One reduction gear is to serve all six gearboxes of a floor robot, eleven per machine, so 2.2 million a year.

It turns on a fixed 2 mm steel pin and gives 3.5:1. All teeth are module 0.6, 20° pressure angle. Five boxes use two in a row, 16.2 mm apart. Heights there, from the case floor: the 12-tooth motor pinion spans 0.5 to 4.5 mm and lies 16.2 mm from the first gear (one box has a 30-tooth idler between them, at 0.6 to 4.2 mm); the output gear spans 8.4 to 12.3 mm; the cover is at 12.8 mm. Outputs have 60 teeth at 21.6 mm or 30 teeth at 12.6 mm. The sixth box takes a single one, turned over, with 9 mm between floor and cover.

The worst load is a drive wheel stalling: 0.9 N m on the 60-tooth output. Greased, closed case.

A ratio of 3.5 at 16.2 mm centres and module 0.6 means 42 and 12 teeth, on one moulded body.

The small teeth decide the material. At stall they carry 0.9 N m / 18 mm = 50 N over a 3.9 mm face: 50 / (3.9 × 0.6 × 0.245) = 87 MPa. That is too much for plain acetal over time, so the gear is PA6-GF30.

The wheel is 3 mm wide and the pinion 4.5 mm long, 7.5 mm in all, which also fits the 9 mm box. With the first gear at 0.8 mm and the second 4 mm higher, the first pinion covers the second wheel's full face, and the second pinion covers the whole output gear.

The small teeth are shifted outward by 0.15 module so that the tips of the 42- and 60-tooth gears don't dig into their roots. They are no thicker at the pitch circle than unshifted teeth, hence the factor of 0.245 above. Their root corners have a 0.2 mm radius, because glass-filled nylon cracks first in sharp ones, and the 87 MPa holds only for rounded roots. The mating teeth leave room for it: the rounding ends 3.12 mm from the axis, the tips of the 42- and 60-tooth gears come no nearer than 3.15 mm, and those of the 30-tooth gears, which come to 3.06 mm, clear it by 0.04 mm. A 1.1 mm ring recess evens out the wall. The bore is 2.1 mm over a 2.9 mm land at the pinion end, and drafted beyond it so the core pin draws.

CAD program (build123d, mm):

```python
"""Step gear. z = 0 is the wheel's free face, which lies 0.8 or 4.8 mm above the case floor; the pinion points to the cover. In the 9 mm box it is turned over."""

import functools
from math import acos, cos, degrees, pi, radians, sin, tan
from build123d import *

DRAFT = 0.7
SLOPE = tan(radians(DRAFT))
LAND = 2.9
MODULE = 0.6
PINION = 12
BIG = 42
MIDDLE = 30
SHIFT, BACKLASH = 0.15, 0.14
STEP_BIG = 3
STEP_LENGTH = 7.5
ROOT_R = 0.2  # in the root corners of the small teeth
PIN_D = 2


def polar(r, angle, centre=(0, 0)):
    return centre[0] + r * cos(radians(angle)), centre[1] + r * sin(radians(angle))


ORIGIN = (0, 0)


def teeth(count, first=0, last=None, hub=None):
    """A 20 degree involute gear with a tooth on +x; with first, last and a hub radius, a sector of one."""
    shift, pressure = (SHIFT if count == PINION else 0 if count == MIDDLE else -SHIFT), radians(20)
    pitch = MODULE * count / 2
    base, tip, root = pitch * cos(pressure), pitch + MODULE * (0.9 + shift), pitch - MODULE * (1.25 - shift)
    thick = MODULE * (pi / 2 + 2 * min(shift, 0 if count == PINION else shift) * tan(pressure)) - BACKLASH / 2

    def half(r):
        a = acos(min(base / r, 1))
        return degrees(thick / 2 / pitch + tan(pressure) - pressure - tan(a) + a)

    edges, corners = [], []
    for k in range(first, count if last is None else last + 1):
        at = 360 * k / count
        rise, fall = ([polar(r, at + way * half(r)) for r in (root, (root + tip) / 2, tip)] for way in (-1, 1))
        edges += [Edge.make_line(corners[-1], rise[0])] if corners else []
        edges += [Edge.make_three_point_arc(*rise), Edge.make_line(rise[2], fall[2]), Edge.make_three_point_arc(*fall[::-1])]
        corners += [rise[0], fall[0]]
    if hub is None:
        return Face(Wire([*edges, Edge.make_line(corners[-1], corners[0])]))
    start, end = 360 * last / count + 30, 360 * first / count + 330
    back = [polar(hub, a) for a in (start, (start + end) / 2, end)]
    return Face(Wire([*edges, Edge.make_line(corners[-1], back[0]), Edge.make_three_point_arc(*back), Edge.make_line(back[2], corners[0])]))


def prism(sketch, z0, z1, draft=None):
    """The sketch drawn from z0 to z1. It narrows on its way by the draft, unless it is 3 mm high or less."""
    draft = DRAFT * (abs(z1 - z0) > 3.01) if draft is None else draft
    solid = Solid.extrude(Pos(0, 0, z0) * sketch, (0, 0, z1 - z0))
    sides = [face for face in solid.faces() if abs(face.normal_at().Z) < 0.5]
    return solid.draft(sides, Plane((0, 0, z0), z_dir=(0, 0, z1 - z0)), draft) if draft else solid


def turned(profile, at=ORIGIN):
    """The profile (r, z) revolved about an upright axis."""
    return Pos(at[0], at[1]) * Solid.revolve(Face(Wire.make_polygon([(r, 0, z) for r, z in profile])), 360, Axis.Z)


def pad(sketches, z0, z1, draft=None, on=Plane.XY, mode=Mode.ADD):
    """Extrudes one sketch or several onto the piece that is being built."""
    add([on.location * prism(s, z0, z1, draft) for s in (sketches if isinstance(sketches, list) else [sketches])], mode=mode)


def spin(profile, *places, mode=Mode.ADD):
    """Revolves a profile onto the piece, at each place."""
    add([turned(profile, at) for at in places or [ORIGIN]], mode=mode)


def holes(places, d, mouth, floor, lead=0.3, on=Plane.XY):
    """Cored holes. One with a lead-in chamfer is also drafted, down to the land at its floor."""
    way, taper = (1 if floor > mouth else -1), abs(floor - mouth) - LAND
    wide = d / 2 + SLOPE * taper * (taper > 1)
    entry = [(wide + lead, mouth), (wide, mouth + way * lead), *[(d / 2, floor - way * LAND)] * (taper > 1)] if lead else [(d / 2, mouth)]
    if places:
        add([on.location * turned([(0, mouth), *entry, (d / 2, floor), (0, floor)], at) for at in places], mode=Mode.SUBTRACT)


piece = functools.cache


@piece
def make_step_gear():
    with BuildPart() as gear:
        pad(teeth(BIG), 0, STEP_BIG)
        small = teeth(PINION)
        roots = [v for v in small.vertices() if v.X**2 + v.Y**2 < (MODULE * PINION / 2) ** 2]
        pad(small.fillet_2d(ROOT_R, roots), STEP_BIG, STEP_LENGTH, 0)
        spin([(3.2, 0), (10, 0), (9.8, 1.1), (3.4, 1.1)], mode=Mode.SUBTRACT)
        holes([ORIGIN], PIN_D + 0.1, 0, STEP_LENGTH)
    return gear.part


result = make_step_gear()
```
